- Ties together the free ends of the two posts on which a drone's folding blades turn, and keeps the blades on them.
- The posts are Ø10, 40 mm apart and 8.6 mm high, with an M4 thread in each end.
- Each blade pulls its post outward with up to 1 kN, 4.9 mm above the post's foot.
- Round each post a wave washer, 16 mm across, presses on this part with 30 N.
- Midway between the posts, two M3 cap screws with Ø5.5 heads stand 10 mm to either side of the centre line. They must go in and out with this part fitted.
- Outdoors, in rain, from −20 to 50 °C.
- 80,000 a year, four per aircraft.

Two equal and opposite pulls need no more than a flat tie. Stamped from 1.5 mm 5052 sheet, it is light on a spinning hub, and anodising protects it from rain.

By leverage each post passes 4.9/8.6 of its pull, about 570 N, to the clamp. The narrowest section, 12.6 × 1.5 mm, then sees 30 MPa, and even the full 1 kN would give only 53, far below the yield of about 190 MPa.

The ends are 18 mm wide, so they cover the 16 mm washers all round. The waist is there for the hub screws: their heads begin 7.25 mm from the centre line, and the edge at 6.3 mm lets heads and key pass. The holes are 4.2 mm for M4. The outline is symmetrical with large radii, so the part can't be fitted wrongly and has no sharp notch where fatigue could start.

The part in CadQuery (millimetres):

```python
"""Propeller clamp. Its waist lets the hub's screws and their key by."""

import cadquery as cq


def both_sides(half):
    """Points on the left, and their mirror images on the right."""
    return [*half, *[(p[0], -p[1], *p[2:]) for p in reversed(half) if p[1]]]


PIVOT_R = 20
PIVOT_SCREW_HOLE = 4.2
PROP_CLAMP, PROP_CLAMP_T = both_sides([(29, 9, 8.5), (14, 9, 10), (0, 6, 14), (-14, 9, 10), (-29, 9, 8.5)]), 1.5

PIVOTS = [(PIVOT_R, 0), (-PIVOT_R, 0)]

piece = cq.Workplane("XY").polyline([(x, y) for x, y, radius in PROP_CLAMP]).close().extrude(PROP_CLAMP_T)
for x, y, radius in PROP_CLAMP:
    piece = piece.edges(cq.selectors.NearestToPointSelector((x, y, PROP_CLAMP_T / 2))).fillet(radius)

result = (
    piece.faces(">Z")
    .workplane(origin=(0, 0, PROP_CLAMP_T))
    .pushPoints(PIVOTS)
    .hole(PIVOT_SCREW_HOLE)
)
```
